Design the floor base of a 160 kg pedestal grinder, 400 a year, for a dry and gritty workshop. A column with a foot 140 mm wide and 415 mm deep is bolted on from below with four M10 screws on 80 x 320 mm. Measured from the middle of those screws, the machine's centre of mass lies about 60 mm to the left and slightly forward, and operators push with 100 N at 840 mm height. The base stands on four rubber buffers, 40 mm in diameter and 50 mm high with M8 threads, has two channels 36 mm deep and 480 mm long fixed across its underside, and may cover 600 x 800 mm of floor.

The weight sits off the column, so I put the middle of the base under the weight and let the column stand 58 mm to the right. The tray measures 500 x 700 mm, and its buffers stand on 440 x 640 mm. There the bends begin 22 mm from each hole, and a buffer, which reaches 20 mm, seats flat. On 450 x 650 mm the bends begin after 17 mm, and the buffer's rim rides up on them. Sideways, the weight resists tipping with 1,570 N x 0.220 m = 345 N m, against 84 N m from the push.

One laser-cut 4 mm sheet, folded down on all four sides, needs no tooling at this volume. The 47 mm skirts stiffen the edge and hide the channels, which end 40 mm below the top. The front and rear skirts stop 4.5 mm short of the outside, which leaves a 0.5 mm gap to the side skirts for the corner weld. The corners are open above it, where the bends would meet. Small toes at the corners end 4 mm above the floor and catch the tray if a buffer gives way. That is before the weight comes on: each buffer carries about 390 N, and at the common 55 Shore A, or about 95 N/mm, it sinks by 4 mm and puts the toes on the floor. The buffers must therefore be of 70 Shore A, about 210 N/mm, which sink by 2 mm.

The model, in CadQuery:

```python
"""Base.

The origin is the middle of the tray's top, with x to the right, y to the rear and z up.
The column's four screws centre on x = 58, y = 20.
BASE_X and COLUMN_X are measured from the middle of the grinding belt.
"""

import cadquery as cq

CLEAR = {4: 4.5, 5: 5.5, 6: 6.6, 8: 9, 10: 11, 12: 13.5}
BASE_X = -65
BASE_W, BASE_L, BASE_H, BASE_T = 500, 700, 47, 4
FEET = [(x, y) for x in (-220, 220) for y in (-320, 320)]  # the 40 mm buffers end 2 mm short of the bends
BASE_TOE_W = 16
BASE_TOE_H = 3
COLUMN_X = -7
COLUMN_BOLTS = [(x, y) for x in (-40, 40) for y in (-140, 180)]

bend, t, gap = 2 * BASE_T, BASE_T, BASE_T + 0.5


def block(plane, axis, across, top, length, radius):
    """A bar along axis from the skirts' lower edge up to top, with its upper edges rounded."""
    return (
        cq.Workplane(plane)
        .center(0, (top - BASE_H) / 2)
        .rect(across, BASE_H + top)
        .extrude(length / 2, both=True)
        .edges(f"|{axis} and >Z")
        .fillet(radius)
    )


def channel(plane, axis, across, length):
    """The top with two skirts folded down."""
    outer = block(plane, axis, across, 0, length, bend)
    inner = block(plane, axis, across - 2 * t, -t, length, bend - t)
    return outer.cut(inner)


base = channel("XZ", "Y", BASE_W, BASE_L - 2 * bend).union(
    channel("YZ", "X", BASE_L, BASE_W - 2 * bend)
)

# the skirts run on into the welded corners, below a relief
skirts = cq.Workplane("XY", origin=(0, 0, -BASE_H))
base = base.union(
    skirts.pushPoints([(x, 0) for x in (-(BASE_W - t) / 2, (BASE_W - t) / 2)])
    .rect(t, BASE_L)
    .extrude(BASE_H - bend)
)
base = base.union(
    skirts.pushPoints([(0, y) for y in (-(BASE_L - t) / 2, (BASE_L - t) / 2)])
    .rect(BASE_W - 2 * gap, t)
    .extrude(BASE_H - bend)
)

# toes at the corners
x, inner, sole = BASE_W / 2 - gap, BASE_W / 2 - gap - BASE_TOE_W, -BASE_H - BASE_TOE_H
toe = (
    cq.Workplane("XZ", origin=(0, BASE_L / 2, 0))
    .polyline([(x, -BASE_H), (x, sole), (inner, sole), (inner - BASE_TOE_H, -BASE_H)])
    .close()
    .extrude(t)
    .edges("|Y and <Z")
    .fillet(2)
)
toes = toe.union(toe.mirror("YZ"))
base = base.union(toes).union(toes.mirror("XZ"))

base = base.cut(cq.Workplane("XY").pushPoints(FEET).circle(CLEAR[8] / 2).extrude(-t))
base = base.cut(
    cq.Workplane("XY")
    .pushPoints([(COLUMN_X - BASE_X + x, y) for x, y in COLUMN_BOLTS])
    .circle(CLEAR[10] / 2)
    .extrude(-t)
)

result = base
```
